- Fixed internal gear of a planetary stage with ratio 7.75; the 12-tooth sun drives, the carrier is the output.
- Datum: rear end of the planets' teeth, z = 0, front is +z.
- Planets: three, 34 teeth, module 0.5, 20°, 8 mm wide, centres at 11.75 mm radius. Backlash 0.05 mm a mesh.
- Housing: aluminium, bore 44.4 mm, shoulder at z = 8 with a 42 mm hole. Six slots in the shoulder, 60° apart, 2 mm deep, out to 22 mm radius; each is a 4 mm wide arc slot on 20 mm radius, 20° between the centres of its round ends.
- The gear enters from the rear through a thread of 44.5 mm minor diameter.
- Torque: 17 N m at the output leaves 14.8 N m on this gear.
- Greased for life.
- 10,000 a year.

A ratio of 7.75 with a 12-tooth sun needs 6.75 × 12 = 81 teeth. At module 0.5 their roots lie on 41.75 mm, and the bore allows 44.38 mm outside, so only 1.3 mm of rim is left.

A rim that thin would go out of round in a quench by more than the backlash allows. The gear is therefore turned from 42CrMo4 tube already tempered to 30 HRC, then broached, and ground outside true to the teeth.

The rim is too thin for screws or keys. Six dogs on the front face, 1.8 mm high and about 1 mm thick radially, reach into the housing's slots. At 21.5 mm radius they share 14.8 N m as 115 N each, so torque does not rest on the bond in the bore.

The tooth tips are cut short, at 39.6 mm, to clear the planets' root fillets. The rear edge of the teeth is chamfered to lead the planets in.

The model, in CadQuery:

```python
"""Ring gear."""

import math
import cadquery as cq


class Gear:
    def __init__(self, module, teeth, shift, backlash):
        self.module = module
        self.teeth = teeth
        self.shift = shift
        self.backlash = backlash


LEAD_IN = 0.3  # chamfer on seats and spigots
EDGE = 0.2  # broken edge
SEAT_PLAY = 0.02  # on the diameter, where a ring slides or is set in retaining compound
BOND_GAP = 0.03  # a side, in other bonded joints
RING = Gear(0.5, 81, 0, -0.015)
GEAR_W = 8
TOOTH_LEAD_IN = 0.5
RING_D = 44.4
DOGS, DOG_H, DOG_BORE = 6, 1.8, 41.9  # on the ring gear's front face
DOG_SLOT_R, DOG_SLOT_W, DOG_SLOT_ARC = 20, 4, 20


def polar(radius, angle):
    return radius * math.cos(math.radians(angle)), radius * math.sin(math.radians(angle))


def dog_slots(z, width):
    sketch = cq.Workplane("XY", origin=(0, 0, z))
    inner, outer = DOG_SLOT_R - width / 2, DOG_SLOT_R + width / 2
    cap_r = math.hypot(DOG_SLOT_R, width / 2)
    cap_angle = DOG_SLOT_ARC / 2 + math.degrees(math.atan2(width / 2, DOG_SLOT_R))
    for k in range(DOGS):
        middle = 360 * k / DOGS
        first, last = middle - DOG_SLOT_ARC / 2, middle + DOG_SLOT_ARC / 2
        sketch = (
            sketch.moveTo(*polar(outer, first))
            .threePointArc(polar(outer, middle), polar(outer, last))
            .threePointArc(polar(cap_r, middle + cap_angle), polar(inner, last))
            .threePointArc(polar(inner, middle), polar(inner, first))
            .threePointArc(polar(cap_r, middle - cap_angle), polar(outer, first))
            .close()
        )
    return sketch


def tip_radius(gear, addendum=1.0):
    return gear.module * (gear.teeth / 2 + gear.shift + addendum)


def flank(gear, addendum=1.0, dedendum=1.25):
    """One 20 degree involute from its foot to the tip, as (radius, degrees from the tooth's middle)."""
    pressure = math.radians(20)
    base = gear.module * gear.teeth / 2 * math.cos(pressure)
    half = (math.pi / 2 + 2 * gear.shift * math.tan(pressure) - gear.backlash / gear.module) / gear.teeth + math.tan(pressure) - pressure
    first, last = (math.sqrt(max((r / base) ** 2 - 1, 0)) for r in (tip_radius(gear, -dedendum), tip_radius(gear, addendum)))
    rolls = [math.sqrt(first**2 + (last**2 - first**2) * k / 4) for k in range(5)]
    return [(base * math.hypot(1, roll), math.degrees(half - roll + math.atan(roll))) for roll in rolls]


def gear_outline(gear, addendum=1.0, dedendum=1.25, start=0.0):
    """A spur gear with a tooth at the angle start."""
    points, pitch = flank(gear, addendum, dedendum), 360 / gear.teeth
    (foot, foot_angle), (tip, _) = points[0], points[-1]
    outline = cq.Workplane("XY").moveTo(*polar(foot, start - foot_angle))
    for middle in (start + k * pitch for k in range(gear.teeth)):
        rising = [polar(radius, middle - angle) for radius, angle in points]
        falling = [polar(radius, middle + angle) for radius, angle in reversed(points)]
        outline = (
            outline.spline(rising[1:], includeCurrent=True)
            .threePointArc(polar(tip, middle), falling[0])
            .spline(falling[1:], includeCurrent=True)
            .threePointArc(polar(foot, middle + pitch / 2), polar(foot, middle + pitch - foot_angle))
        )
    return outline.close()


RING_R = (RING_D - SEAT_PLAY) / 2
RING_SPACES = dict(addendum=1.25, dedendum=0.9)  # its spaces have the shape of an outer gear's teeth; short tips clear the planets' root fillets
RING_PILOT_R = tip_radius(RING, -1) - 0.1
RING_RIM = [(RING_R - EDGE, GEAR_W), (RING_R, GEAR_W - LEAD_IN), (RING_R, 0)]

dogs = (
    dog_slots(GEAR_W, DOG_SLOT_W - 2 * BOND_GAP)
    .extrude(DOG_H)
    .cut(cq.Workplane("XY").circle(DOG_BORE / 2).extrude(2 * GEAR_W))
)
ring = (
    cq.Workplane("XZ")
    .polyline([*RING_RIM, (RING_PILOT_R + TOOTH_LEAD_IN, 0), (RING_PILOT_R, TOOTH_LEAD_IN), (RING_PILOT_R, GEAR_W)])
    .close()
    .revolve(360, (0, 0, 0), (0, 1, 0))
    .union(dogs)
    .cut(gear_outline(RING, start=180 / RING.teeth, **RING_SPACES).extrude(GEAR_W))
)

result = ring
```
